This is the front wall of a robot's camera head, seen by every user; 200 a year. Datum: middle of its lower edge, x to the right from behind, y up. It stands between two side walls whose inner faces are at x = ±62.3, and under a lid at y = 25. With the head level it rests on the turntable at y = 0.

Looking or passing through it:
- two 16 mm transducers at x = ±11.5, y = 11
- a 4.8 mm light cell at x = 0, y = 4.4
- four 5 mm lamps, 7 apart in a square round x = -28.5, y = 11
- a 13.5 mm lens at x = -47.5, y = 11

A servo's front lug, 2.5 wide and 7.6 high, stands 4.8 mm into it at x = 31, y = 13, and presses up or down with about 8 N.

The ranger's board hangs on 2 mm screws at (-18.9, 18.3) and (18.9, 3.7). Screws of 2.5 mm come through the side walls at y = 12.5 and reach 7 mm in.

Nearly everything here is an opening in the right place, so a flat plate routed in one set-up keeps them true to each other. PVC sheet of 5 mm takes the full 4.8 mm of the servo's lug and is thick enough for screws in its ends.

The round openings are 0.2 to 0.6 mm larger than what they take: 16.6 for the transducers, 14 for the lens, 5.2 for lamps and light cell. The lug's slot is 2.9 x 9.8, upright, so it holds the servo sideways and lets its height settle. All openings have a 0.4 lead-in on the inside, because the parts enter blind from behind. The webs under the light cell and between the lamps are 1.8 mm.

The ranger's two pilots are 1.6 across, 1.3 mm from the transducers' openings, and stop 4.5 deep, so the front stays closed.

The end pilots are 2.0 across and only 7 deep. That matches the screws and leaves 0.8 mm to the lens opening on the left.

The part in CadQuery (millimetres):

```python
"""Face."""

import cadquery as cq

SHEET = 5  # yellow PVC
LEAD_IN = 0.4
SIDES = (-1, 1)  # left, right
PILOT, PILOT_DEPTH = 2.0, 8  # screws of 2.5
SMALL_PILOT = 1.6
BLIND_DEPTH = 4.5
TABLE_HALF = 62
HEAD_IN = TABLE_HALF + 0.3
HEAD_HIGH = 25
EYE_Z = 11
CAN_Y = 11.5
CAN_HOLE = 16.6
CELL_Z, CELL_HOLE = 4.4, 5.2
LAMPS = [(-28.5 + i * 3.5, EYE_Z + j * 3.5) for i in SIDES for j in SIDES]
LAMP_HOLE = 5.2
LENS_Y = -47.5
LENS_HOLE = 14
SLOT_Y, SLOT_Z, SLOT_L, SLOT_W = 31, 13, 9.8, 2.9
RANGER_SCREWS = [(s * 18.9, EYE_Z - s * 7.3) for s in SIDES]


def edge_pilot(side):
    return (
        cq.Workplane("YZ", origin=(side * HEAD_IN, HEAD_HIGH / 2, SHEET / 2))
        .circle(PILOT / 2)
        .extrude(-side * (PILOT_DEPTH - 1))
    )


def make_face_plate():
    # x across the head, y up; the upper face is the inside
    plate = (
        cq.Workplane("XY")
        .box(2 * HEAD_IN, HEAD_HIGH, SHEET, centered=(True, False, False))
        .faces(">Z")
        .workplane(origin=(0, 0, SHEET))
        .pushPoints([(s * CAN_Y, EYE_Z) for s in SIDES])
        .hole(CAN_HOLE)
        .pushPoints(LAMPS)
        .hole(LAMP_HOLE)
        .pushPoints([(0, CELL_Z)])
        .hole(CELL_HOLE)
        .pushPoints([(LENS_Y, EYE_Z)])
        .hole(LENS_HOLE)
        .pushPoints([(SLOT_Y, SLOT_Z)])  # takes the tilt servo's front lug
        .slot2D(SLOT_L, SLOT_W, 90)
        .cutThruAll()
    )
    # the upper edges of the openings, without the plate's outline
    inside = cq.selectors.BoxSelector(
        (1 - HEAD_IN, 1, SHEET - 0.1), (HEAD_IN - 1, HEAD_HIGH - 1, SHEET + 0.1)
    )
    plate = (
        plate.edges(inside)
        .chamfer(LEAD_IN)
        .pushPoints(RANGER_SCREWS)
        .hole(SMALL_PILOT, BLIND_DEPTH)
    )
    for s in SIDES:
        plate = plate.cut(edge_pilot(s))
    return plate


result = make_face_plate()
```
